Please draw the service lid for an outdoor robot's hull. It closes an opening 212 mm wide and 235 mm long in a flat welded rim of 5 mm aluminium. The rim's top is 270 mm wide and 285 mm long. The opening is centred across it and begins 30 mm from the nose edge. The rim will be drilled and tapped to suit your lid.

The seal is 3 mm closed-cell foam, to be squeezed to 2 mm; hard spacers, 8 mm across, set that gap wherever the lid is held. Squeezed foam pushes back with about 1 N per mm of edge. A vent keeps the pressure difference within 1 kPa. Target sealing is IP65. People handle the edges with bare hands. Each robot has two lids, so 40 a year.

Foam seals only while the lid stays flat between its screws, so screw pitch and sheet thickness are chosen together. I take 1.5 mm 5052-H32 and 20 M4 screws in 4.5 mm holes, 50.2 mm apart along the sides and 46 mm across the ends.

The strip beside the opening is 29 mm wide, with a second moment of 8.2 mm⁴. Under 1 N/mm over 50 mm it bows by at most 0.14 mm, against 1 mm of squeeze. The pressure adds 0.001 × 212 × 235 = 50 N, or 2.5 N a screw.

The screw rows lie 8 to 9 mm outside the opening, so the spacers stand fully on the rim. Most of the tapped holes come out inside the hull, where water could follow a screw past the foam, so each head needs a bonded sealing washer, 4.5 × 7 mm, for IP65. The lid matches the rim's 270 × 285 mm outline with 3 mm corners. It stays a flat laser-cut sheet, and its edges are broken before powder coating.

The part in OpenSCAD (millimetres):

```openscad
// Lid.

$fn = 96;

CLEAR_4 = 4.5;  // ISO 273 medium
LID_X = 135;
LID_L = 285;
LID_T = 1.5;
LID_R = 3;
LID_SCREWS = [
    for (s = [-1, 1], k = [0:5]) [s * 115, 22 + 50.2 * k],
    for (y = [22, 273], k = [-1.5, -0.5, 0.5, 1.5]) [46 * k, y]
];

module holes(spots, d) {
    for (p = spots)
        translate(p) circle(d = d);
}

module rounded_rectangle(w, h, r) {
    offset(r = r) square([w - 2 * r, h - 2 * r], center = true);
}

linear_extrude(LID_T)
    difference() {
        translate([0, LID_L / 2]) rounded_rectangle(2 * LID_X, LID_L, LID_R);
        holes(LID_SCREWS, CLEAR_4);
    }
```
